The bolt ties a tool plate to the end of an air cylinder's piston rod, and is the last one tightened. All depths start at the seat under its head.

- Counterbore in the plate: 22 wide, 5.5 deep; nothing may stand above it
- Hole in the plate: 10.5 wide, 2.5 long, so that the rod can settle sideways
- Piston rod: M10 thread, 16 deep, starting at 2.5
- Tightened to 21.6 N m from the tool side, with thread locker
- Pull of 603 N from the air, and up to 1.7 kN at a hard stop
- The plate is mild steel
- Needed: 10,000 a year

The head has 5.5 mm of height, too little for a strong socket over a 10 mm shank. An outside hexagon keeps the head solid. It is 14 across flats and 5 high, so its corners measure 16.2 and leave 2.9 mm all round for a socket wrench.

The bolt is cold headed in 23MnB4, its round head is trimmed to the hexagon, and it is nickel plated.

Tightening to 21.6 N m clamps with about 21.6 / (0.2 x 0.010) = 10.8 kN, well above the 1.7 kN of a hard stop. The head bears on 83 mm² round the 10.5 hole, so it presses the plate with 130 MPa, which mild steel takes.

A length of 14 puts 11.5 mm into the rod, more than one diameter, and stays clear of the end of its thread.

The model, in OpenSCAD:

```openscad
// Centre bolt.

$fn = 96;

EDGE = 0.3;  // edge break
M10 = [10, 1.5, 8.5, 10.6];
// a low hexagon, with room for a socket wrench round it
CENTRE_HEAD_FLATS = 14;
CENTRE_HEAD_H = 5;
CENTRE_BOLT_L = 14;
CENTRE_HEAD_CHAMFER = 30;  // degrees
BOLT_POINT = 0.8;

// A bolt's chamfered tip.
function pointed(thread, length) = [
    [thread[0] / 2 - BOLT_POINT, -length],
    [thread[0] / 2, BOLT_POINT - length]
];

// Outline of the centre bolt's head, from the underside up: a cone that chamfers the hexagon's corners.
function centre_head() =
    let (top = CENTRE_HEAD_FLATS / 2 - EDGE)
    [
        [top + CENTRE_HEAD_H / tan(CENTRE_HEAD_CHAMFER), 0],
        [top, CENTRE_HEAD_H],
        [0, CENTRE_HEAD_H]
    ];

module bolt() {
    intersection() {
        rotate_extrude()
            polygon(concat(
                [[0, -CENTRE_BOLT_L]],
                pointed(M10, CENTRE_BOLT_L),
                [[M10[0] / 2, 0]],
                centre_head()
            ));
        linear_extrude(height = 3 * CENTRE_BOLT_L, center = true)
            circle(r = CENTRE_HEAD_FLATS / 2 / cos(30), $fn = 6);
    }
}

bolt();
```
